- Roof of a quadcopter body; a battery of up to 900 g lies on it, held by two 20 mm straps.
- Datum: X forward from the frame's centre, Y from the centreline.
- Rests on four posts with M3 threads at (-73.3, ±11.5) and (9, ±13). Nothing may stand proud there, as the battery lies over them.
- Two nose cheeks take M3 screws at (93.7, ±13).
- A USB-C shell, 8.94 mm across Y by 3.26 mm, comes up through it at (93.7, 0).
- The straps pass down beside it around X -34 and X 40. Side panels enclose it, with outer faces about 19 to 23.5 mm from the centreline.
- A tail moulding stands behind it, with its front face at X -73.7 near the centreline and X -77.4 beyond Y 9.3.
- Outdoor use; 5,000 a year.

The plate must carry a battery across open spans and stay flat on top. I rout it from 2 mm phenolic laminate, which insulates the boards below. Over the longest span, 84.7 mm, a 9 N load at the middle gives 9 x 84.7 / 4 = 191 N mm. On a section of about 21 mm³ that is 9 MPa.

The four post holes are countersunk to 6 mm, so the heads sit flush; about 0.6 mm of straight hole remains below the cone. The cheek holes stay plain at 3.2 mm. The USB slot leaves 0.25 mm around the shell.

The long edges step in to Y 16.9 and 17.5 where the straps pass, and the rear edge is notched round the tail. All outline corners suit a 2 mm cutter. The top also has five shallow pockets, 0.5 mm deep, and two 3 mm holes near the nose.

The part in CadQuery (millimetres):

```python
"""Top plate."""

import cadquery as cq

TOP_T = 2
M3_CLEAR = 3.2
ROUTED_R = 1.2  # corners left by the 2 mm burr
REAR_POST = (-73.3, 11.5)
MID_POST = (9, 13)
CHEEK_REAR = (93.7, 13)
TOP_EDGE = [(-73.3, 5.4), (-77, 9.6), (-77, 16), (-74.5, 19), (-66.6, 19), (-62.3, 16.9), (-8, 16.9), (-2.8, 18.5), (21.3, 18.5),
            (23.9, 17.5), (54.3, 17.5), (56.9, 18.5), (84, 18.5), (88, 16.8), (98.5, 16.8), (100.6, 14.5)]
RELIEF_DEPTH, RELIEF_R = 0.5, 0.6
BIG_RELIEF = [(25.9, 1.9), (30, 2), (31.3, 3.9), (57.4, 3.9), (51.5, -3.9), (33.5, -3.9)]
SMALL_RELIEF, RELIEF_PITCH, RELIEF_COUNT = [(-32.1, 1.7), (-25.1, 1.7), (-27.1, -1.7), (-34.1, -1.7)], 8.5, 4
CSK_M3 = 6
NOSE_PORT, NOSE_PORT_D = (97.8, 6.6), 3  # a plain through hole on each side, near the nose
USB_X = CHEEK_REAR[0]
USB_W = 8.94
USB_T = 3.26


def both_sides(half):
    """Closes a half outline about the X axis."""
    return [*half, *[(x, -y) for x, y in reversed(half) if y]]


def pairs(*places):
    return [(x, hand * y) for x, y in places for hand in (1, -1)]


def prism(points, z, height, r):
    """An extruded outline with its upright edges rounded to r."""
    return (
        cq.Workplane("XY", origin=(0, 0, z))
        .polyline(points).close()
        .extrude(height)
        .edges("|Z").fillet(r)
    )


part = (
    prism(both_sides(TOP_EDGE), 0, TOP_T, ROUTED_R)
    .faces(">Z").workplane(origin=(0, 0, 0))
    .pushPoints(pairs(REAR_POST, MID_POST)).cskHole(M3_CLEAR, CSK_M3, 90)
    .pushPoints(pairs(CHEEK_REAR)).hole(M3_CLEAR)
    .pushPoints(pairs(NOSE_PORT)).hole(NOSE_PORT_D)
    .pushPoints([(USB_X, 0)]).slot2D(USB_W + 0.5, USB_T + 0.5, 90).cutThruAll()
)

for relief in [BIG_RELIEF, *[[(x + k * RELIEF_PITCH, y) for x, y in SMALL_RELIEF] for k in range(RELIEF_COUNT)]]:
    part = part.cut(prism(relief, TOP_T, -RELIEF_DEPTH, RELIEF_R))

result = part
```
